Table tennis balls of 40 to 40.6 mm queue in a 44 mm way. A small catch must let each ball through when it is pushed with no more than 1 N, and hold back six balls, 0.16 N, when the push ends. The same catch serves in four places in the machine.

Datum: the fixing screw's axis, s along the balls' travel, r from the way's axis.
- Seat: a flat at r = 26.5, facing outward, from s = -5 to 9, 10.3 mm wide. The screw is 3 mm with a 5.6 mm head.
- An opening into the way, 8 mm wide, runs at least from s = 5 to 26.
- In two of the places the seat is the end of a 6.5 mm boss with a 2.9 mm tapping screw instead, at r = 26.8 and facing the way, and a wall stands at s = -4.15.
- In the other two a 60 mm wheel spins ahead, its centre at s = 47, r = 48.5.

Expect several million balls over the life, with no oil. 6,000 a year.

A leaf does this with one piece and one screw. It is cut by laser from 0.3 mm hard stainless strip, 7 mm wide to pass the 8 mm opening, and bent on a multi-slide.

From the flat foot it slopes into the way and turns up again in a short lip, so a ball meets a ramp from either side. The bend's inner face stands at r = 16.8. A 40 mm ball resting on the opposite wall comes to r = 18, so even the smallest is caught by 1.2 mm, and one of 40.6 by 1.8. The push to pass is estimated at 0.7 N and still to be tested.

About 19 mm of leaf bends; as it slopes, the ball's lever on it is only about 16 mm. At 1.8 mm the stress is about 3 x 190,000 x 0.3 x 1.8 / (2 x 19 x 16) = 510 MPa, which hard 301 takes; its life is to be tested too.

The foot ends 4 mm behind the screw, so where there is a wall, it keeps the leaf from turning. The lip ends at about s = 23, well short of the wheel.

CAD program (build123d, mm):

```python
"""Ball spring. The way's axis is z, and r runs along x; the fixing screw stands at z = 28, so s = z - 28."""

import math
from build123d import *

CLEARANCE = {3: 3.4, 4: 4.5, 5: 5.5, 6: 6.4}
BARREL_D = 54
SPRING_SCREW_Z, SPRING_SEAT, SPRING_TIP_Z, SPRING_T, SPRING_W = 28, 26.5, 47, 0.3, 7


def polar(radius, angle, x=0, y=0):
    return x + radius * math.cos(math.radians(angle)), y + radius * math.sin(math.radians(angle))


def course(corners, closed=False):
    """Lines through corners (x, y), rounded where a corner is (x, y, radius)."""
    spots, ends, edges = [Vector(*c[:2]) for c in corners], [], []
    for k, corner in enumerate(corners):
        here = spots[k]
        if len(corner) < 3 or not corner[2]:
            ends.append((here, None, here))
            continue
        back, on = (spots[k - 1] - here).normalized(), (spots[(k + 1) % len(spots)] - here).normalized()
        half = math.acos(back.dot(on)) / 2
        reach, middle = corner[2] / math.tan(half), (back + on).normalized() * corner[2] * (1 / math.sin(half) - 1)
        ends.append((here + back * reach, here + middle, here + on * reach))
    for k, (start, middle, end) in enumerate(ends):
        if middle is not None:
            edges.append(Edge.make_three_point_arc(start, middle, end))
        if (closed or k < len(ends) - 1) and (ends[(k + 1) % len(ends)][0] - end).length > 1e-6:
            edges.append(Edge.make_line(end, ends[(k + 1) % len(ends)][0]))
    return edges


def upward(face):
    return face if face.normal_at().Z > 0 else -face


def outline(*corners):
    return upward(Face(Wire(course(corners, closed=True))))


def disc(d, x=0, y=0):
    return Face(Wire.make_circle(d / 2, Plane((x, y, 0))))


def shifted(corners, by, closed=False):
    """The corners moved sideways, to the left of their way; the radii follow."""
    spots, out = [Vector(*c[:2]) for c in corners], []
    for k, corner in enumerate(corners):
        before = (spots[k] - spots[k - 1]).normalized() if k or closed else (spots[1] - spots[0]).normalized()
        after = (spots[(k + 1) % len(spots)] - spots[k]).normalized() if k < len(spots) - 1 or closed else before
        spot = spots[k] + Vector(0, 0, 1).cross(before + after) * (by / (1 + before.dot(after)))
        radius = max(corner[2] - by * math.copysign(1, before.cross(after).Z), 0) if len(corner) > 2 and corner[2] else 0
        out.append((spot.X, spot.Y, radius))
    return out


def strip(corners, width):
    """A band of even width about a centre line: a rib, or the section of bent sheet."""
    return outline(*shifted(corners, width / 2), *shifted(corners, -width / 2)[::-1])


def prism(sketch, z0, z1, draft=0, edge=0):
    """The sketch at z0, drawn to z1; draft narrows it that way, and edge rounds its far end."""
    solid = Solid.extrude(sketch, Vector(0, 0, abs(z1 - z0)))
    if draft:
        solid = solid.draft([side for side in solid.faces() if abs(side.normal_at().Z) < 0.5], Plane.XY, draft)
    if edge:
        solid = solid.fillet(edge, solid.faces().sort_by(Axis.Z)[-1].edges())
    return (solid if z1 > z0 else solid.mirror(Plane.XY)).moved(Pos(0, 0, z0))


def pad(sketch, z0, z1, draft=0, edge=0, on=Plane.XY):
    add([on * prism(s, z0, z1, draft, edge) for s in (sketch if isinstance(sketch, list) else [sketch])])


def pocket(sketch, z0, z1, draft=0, edge=0, on=Plane.XY):
    add([on * prism(s, z0, z1, draft, edge) for s in (sketch if isinstance(sketch, list) else [sketch])], mode=Mode.SUBTRACT)


def radial(angle, z=0):
    """A plane on the z axis whose normal points outward at that angle."""
    return Plane((0, 0, z), x_dir=(0, 0, 1), z_dir=(*polar(1, angle), 0))


SPRING_LINE = [(SPRING_SCREW_Z - 4, SPRING_SEAT + SPRING_T / 2), (35, SPRING_SEAT + SPRING_T / 2, 2.15), (SPRING_TIP_Z, 16.5, 2.15), (51, 18.5)]

with BuildPart() as spring:
    pad(strip(SPRING_LINE, SPRING_T), -SPRING_W / 2, SPRING_W / 2, on=Plane.ZX)
    pocket(disc(CLEARANCE[3]), 0, BARREL_D, on=radial(0, SPRING_SCREW_Z))

result = spring.part
```
